The lower end of a robot's suspension damper sits on a 9.95 mm pin that sticks out of the front of a wishbone. Something must keep the damper's eye at its place along the pin.

- Datum: the wishbone's front face, which is 18 mm high round the pin.
- The damper's eye is 20 mm across and 16 mm wide, and begins 19.4 mm from the datum. A clip on the pin holds its far side.
- The eye must stay free to turn, with about 0.2 mm of play on each side.
- The damper loads the pin squarely; only friction pushes along it.
- The place is open to water and grit under the robot.
- Yearly need: 320.

With hardly any load along the pin, this can be a plain sleeve, turned from 6061-T6 bar, drilled and parted off. Aluminium needs no coating here.

It is 19.2 mm long, which leaves the 0.2 mm of play that lets the eye turn. The bore is 10.2 mm, a quarter of a millimetre over the pin, so it slides on after the pin is in place and doesn't seize on a little dirt. The outside is 16 mm. This gives a 2.9 mm wall and a broad face against the eye, yet stays within the 18 mm height of the wishbone's end, so the sleeve doesn't hang lower than the arm.

CAD program (CadQuery, mm):

```python
"""Damper spacer. Reaches from the wishbone to the damper's lower eye."""

import cadquery as cq

PIVOT_D = 10
ARM_OUT = 50.6
SPACER_D = 16
PIN_GRIP = 0.2
DAMPER_Y = 78
DAMPER_EYE_W = 16


def make_sleeve(bore, d, start, end):
    """A plain sleeve along z, from start to end."""
    return (
        cq.Workplane("XY")
        .workplane(offset=start)
        .circle(d / 2)
        .circle(bore / 2)
        .extrude(end - start)
    )


result = make_sleeve(PIVOT_D + 0.2, SPACER_D, 0, DAMPER_Y - DAMPER_EYE_W / 2 - PIN_GRIP - ARM_OUT)
```
